Please design the part that closes a quadcopter's body and carries its battery. Datum is the body centre, y toward the tail.

It rests on M3 standoffs at (±22.4, ±31.5) and (±12.7, 39.5). A 220 g battery sits at about y = -2 and presses with 23 N. It is held by a strap up to 20 mm wide that passes through at y = 18. An action camera's bracket stands on the two tail standoffs and presses with 14 N at y = 52.5.

Under the nose hangs a camera housing, held by 2.2 mm tapping screws at (±12.4, -31.5) and (±12.4, -51.8). Its lens guard, 25.4 mm wide, swings up through this part's level ahead of y = -51.

A plug of 15.8 x 8.2 mm, with both corners of one short end bevelled by 2.8 mm, must pass upward between y = 34 and 52. Propeller discs of 64.7 mm radius turn at the same height about (±86.5, ±68.5); stay 3 mm clear of them. We build 200 a year.

Load and clearance both act on the outline. It is 52 mm wide over the corner standoffs and 34 mm at the waist, and passes the front discs by 3.9 mm.

I use 2 mm 7075-T6, laser-cut and anodised. The rear strap slot, 23 x 2 mm, is the weakest place under the battery. Half the load, 11.5 N, acts 13.5 mm from the standoffs on about 12 mm of remaining width, which gives some 20 MPa.

One slot does not close the strap's loop, and no other free opening lets a 20 mm strap back up, so there is a second slot, 23 x 2 mm, at y = -19.5. That leaves about 11 mm of width, 12 mm from the front standoffs, which gives some 19 MPa.

The nose is forked by a bay 26.6 mm wide with a round end at y = -50.7, so the lens guard swings through. The two horns are only about 3 mm wide at their tips and will bend in a hard nose-in crash.

The lead opening is 18 mm long and about 11 mm wide at y = 39, and tapers to 6 mm in front and 9.2 mm behind, so the plug passes with its long side fore and aft and its bevelled end forward. Standoff holes are 3.2 mm and housing holes 2.4 mm. A diamond and several short slots take out a little more metal. The diamond opens into the bay, so the nose is split as far as y = -37.5. Four of the slots run through the housing holes, and the screw heads there bear on the slots' two sides. Two 1.6 mm pinholes are drilled.

CAD program (FreeCAD, mm):

```python
"""Top deck."""

import math
import FreeCAD as App
import Part
from FreeCAD import Vector

MOTOR_X, MOTOR_Y, ARM_ANGLE = 86.5, 68.5, 30
CORNERS = {"front left": (-1, -1), "front right": (1, -1), "rear right": (1, 1), "rear left": (-1, 1)}
PLATE_T = 2
M3_CLEAR = 3.2
ARM_BOLTS = (74, 90)  # from the motor


def on_arm(back):
    """(x, y) of a point on the rear right arm's centre line, so far from its motor."""
    return MOTOR_X - back * math.cos(math.radians(ARM_ANGLE)), MOTOR_Y - back * math.sin(math.radians(ARM_ANGLE))


def pair(x, y):
    return [(-x, y), (x, y)]


def four(x, y):
    return [(sx * x, sy * y) for sx, sy in CORNERS.values()]


POST_X, POST_Y = on_arm(ARM_BOLTS[0])
ARM_POSTS = four(POST_X, POST_Y)
TAIL_POSTS = pair(12.7, 39.5)
HORN_Y, BAY_HALF, BAY_Y = -66, 13.3, -64
DECK_SIDE = [(16, HORN_Y, 0.8), (19, -56, 12), (22, -37, 3), (26, -34, 2.5), (26, -28.5, 2.5), (17, -20, 5), (17, 16, 5), (26, 28, 2.5), (26, 33.5, 2.5),
             (21, 37.5, 5), (14, 62, 3)]
DECK_DIAMOND = [(2, -37.5, 1), (4.5, -45, 1.5), (1.5, -53, 0)]
DECK_LEAD_HOLE = [(3, 34, 2), (5.5, 39, 2), (4.6, 52, 1.5)]  # runs on under the action camera's bracket, so that the plug passes once that is off
DECK_SLOTS = [((8.8, -28), (13.8, -33.3), 2), ((8, -37.5), (16, -45.5), 2), ((10.8, -50.3), (15, -54.8), 2), ((14.4, 22), (15.2, 24), 2.6)]
STRAP_YS, STRAP_SLOT = (18, -19.5), (23, 2)  # length, width; the strap goes down through one and up through the other
DECK_PINHOLES, PINHOLE_D = pair(13, -26.5), 1.6
POD_SCREWS = pair(12.4, -31.5) + pair(12.4, -51.8)
POD_SCREW_HOLE = 2.4


def plate(edges):
    """A plate of the deck's thickness from its outline's edges, in order."""
    return Part.Face(Part.Wire(edges)).extrude(Vector(0, 0, PLATE_T))


def rounded(corners):
    """A plate through (x, y, radius) corners."""
    points = [Vector(x, y, 0) for x, y, _ in corners]
    bends = []  # start, middle and end of each corner's arc
    for i, (x, y, radius) in enumerate(corners):
        p = points[i]
        back = (points[i - 1] - p).normalize()
        ahead = (points[(i + 1) % len(points)] - p).normalize()
        half = back.getAngle(ahead) / 2
        reach = radius / math.tan(half)
        middle = p + (back + ahead).normalize() * (radius / math.sin(half) - radius)
        bends.append((p + back * reach, middle, p + ahead * reach))
    edges = []
    for i, (start, middle, end) in enumerate(bends):
        if corners[i][2]:
            edges.append(Part.Arc(start, middle, end).toShape())
        edges.append(Part.LineSegment(end, bends[(i + 1) % len(bends)][0]).toShape())
    return plate(edges)


def about_y(side):
    """A plate from the right half of its outline."""
    return rounded(side + [(-x, y, r) for x, y, r in side[::-1] if x])


def slot(start, end, width):
    """A slot between the (x, y) centres of its round ends."""
    a, b = Vector(*start, 0), Vector(*end, 0)
    along = (b - a).normalize() * (width / 2)
    across = Vector(-along.y, along.x, 0)
    return plate([
        Part.LineSegment(a + across, b + across).toShape(),
        Part.Arc(b + across, b + along, b - across).toShape(),
        Part.LineSegment(b - across, a - across).toShape(),
        Part.Arc(a - across, a - along, a + across).toShape(),
    ])


deck = about_y(DECK_SIDE)

cuts = [
    slot((0, BAY_Y - 10), (0, BAY_Y), 2 * BAY_HALF),  # the lens swings up between the horns
    about_y(DECK_DIAMOND),
    about_y(DECK_LEAD_HOLE),
]
for (x0, y0), (x1, y1), width in DECK_SLOTS:
    for side in (-1, 1):
        cuts.append(slot((side * x0, y0), (side * x1, y1), width))
strap_length, strap_width = STRAP_SLOT
strap_x = (strap_length - strap_width) / 2
for y in STRAP_YS:
    cuts.append(slot((-strap_x, y), (strap_x, y), strap_width))

for places, d in ((ARM_POSTS + TAIL_POSTS, M3_CLEAR), (DECK_PINHOLES, PINHOLE_D), (POD_SCREWS, POD_SCREW_HOLE)):
    for x, y in places:
        hole = Part.makeCylinder(d / 2, PLATE_T, Vector(x, y, 0))
        hole.rotate(Vector(x, y, 0), Vector(0, 0, 1), 90)  # keeps the seam within the slots that the pod screws sit in
        cuts.append(hole)

result = deck.cut(cuts)
Part.show(result)
```
